Three joints of a robot arm need marks by which a fitter can see that the joint stands at zero. Design one small scale that serves on both sides of each joint: six per robot, 1,800 a year.

The scale is glued to a milled flat on a painted casting. The flats are at least 21 mm long and 9.5 mm wide, save where a casting's rounded rim trims two corners, and the scale may stand at most 1 mm above its floor. One long edge faces the partner scale across the joint's gap. The tightest joint carries its scale at a radius of 74.5 mm. The fitter reads by eye, to about half a millimetre, and must be able to tell the zero from the other marks.

There is no load beyond wiping with a rag. Coolant mist and grease reach the scale for years.

Printed or painted marks would wear off under a greasy rag, so the marks are engraved in stainless steel 304, which needs no coating against the mist. One laser set-up engraves the lines and cuts the outline.

The plate is 20 × 8 × 0.8 mm, which leaves at least half a millimetre all round, except at corners that a rounded rim has trimmed. Its corners have a 0.5 mm radius.

Nine lines stand 2 mm apart. At the tightest joint one division is 2 / 74.5 rad, or 1.5°, and a reading to half a millimetre is 0.4°. All lines run out to one long edge, so they meet the partner's lines across the gap. The zero line is 6 mm long and the others 3 mm. Each is 0.2 mm wide and 0.3 mm deep, which leaves 0.5 mm of metal beneath.

The part in CadQuery (millimetres):

```python
"""Zero scale."""

import cadquery as cq

SCALE_L = 20
SCALE_W = 8
SCALE_T = 0.8
CORNER_R = 0.5
TICKS, TICK_W, TICK_DEEP = [(x, 6 if x == 0 else 3) for x in range(-8, 9, 2)], 0.2, 0.3  # place and length of each

plate = (
    cq.Workplane("XY")
    .box(SCALE_L, SCALE_W, SCALE_T, centered=(True, True, False))
    .edges("|Z")
    .fillet(CORNER_R)
)

ticks = cq.Workplane("XY", origin=(0, 0, SCALE_T))
for x, length in TICKS:
    ticks = ticks.moveTo(x, (SCALE_W - length) / 2).rect(TICK_W, length)

result = plate.cut(ticks.extrude(-TICK_DEEP))
```
